Please design the piece that holds the lower end of a helicopter's rotor mast between two frame plates.

The plates' inner faces are 80 mm apart, with the mast midway. Take the mast axis and the top of the lower bearing as datum. The bearing is a 6001 (12 × 28 × 8 mm). The mast is lowered into it from above, and its shoulder rests on the inner ring. Each plate has two holes for M4 screws, 14 mm before and behind the axis and 6 mm below the datum.

Rotor lift is taken by another bearing higher up. This one sees side loads of up to about 500 N, and some 30 N downward when the rotor stands still. It works outdoors in spray mist. One per machine, 100 machines a year.

The bearing must sit square and midway between the plates, so I mill one block of 6061 that also serves as a spacer, 80 mm long, 40 wide and 12 thick.

The seat is bored 8 mm deep from the top, for a press fit. That leaves a 4 mm floor with a 23 mm hole, so a 2.5 mm ledge carries the outer ring when the rotor's weight rests on it. The side load is small for the seat: 500 / (28 × 8) = 2.2 MPa.

M4 threads 10 mm deep enter both ends at mid-thickness. Between each pair of threads a slot 16 mm wide takes out metal that carries nothing; 4 mm remains between slot and thread. The block is anodised against the spray.

The part in CadQuery (millimetres):

```python
"""Mast foot."""

import cadquery as cq

PITCH = {3: 0.5, 4: 0.7, 5: 0.8, 6: 1, 8: 1.25}  # ISO metric coarse
BEARING = {"688": (8, 16, 5), "6800": (10, 19, 5), "6801": (12, 21, 5), "6000": (10, 26, 8), "6001": (12, 28, 8),
           "6002": (15, 32, 9), "6807": (35, 47, 7)}  # bore, outside, width
SEAT = {size: outside - 0.015 for size, (_, outside, _) in BEARING.items()}  # N7, for a pressed ring
FOOT_T = 12
FOOT_SCREW_X = (-14, 14)
SHAFT_HOLE = 23
GAP = 80


def tap(d, depth):
    """Blind tapped holes: the thread, three pitches of core hole and the drill's point."""
    core, floor = d - PITCH[d], depth + 3 * PITCH[d]
    return (
        cq.Workplane("XY")
        .polyline([(0, 0), (d / 2, 0), (d / 2, -depth), (core / 2, -depth), (core / 2, -floor), (0, -floor - 0.18 * core)])
        .close()
        .revolve(360, (0, 0, 0), (0, 1, 0))
    )


foot = cq.Workplane("XY").rect(40, GAP).extrude(-FOOT_T).edges("|Z").fillet(2)

# Bearing seat with a lead-in
foot = (
    foot.faces(">Z").workplane(origin=(0, 0, 0))
    .cboreHole(SHAFT_HOLE, SEAT["6001"], BEARING["6001"][2])
    .faces(">Z").edges(cq.selectors.RadiusNthSelector(-1)).chamfer(0.5)
)

windows = (
    cq.Workplane("XY")
    .pushPoints([(0, 27.5), (0, -27.5)])
    .rect(16, 15)
    .extrude(-FOOT_T)
    .edges("|Z").fillet(5.5)
)
foot = foot.cut(windows)

for x in FOOT_SCREW_X:
    screw = tap(4, 10).translate((x, GAP / 2, -FOOT_T / 2))
    foot = foot.cut(screw).cut(screw.mirror("XZ"))

result = foot
```
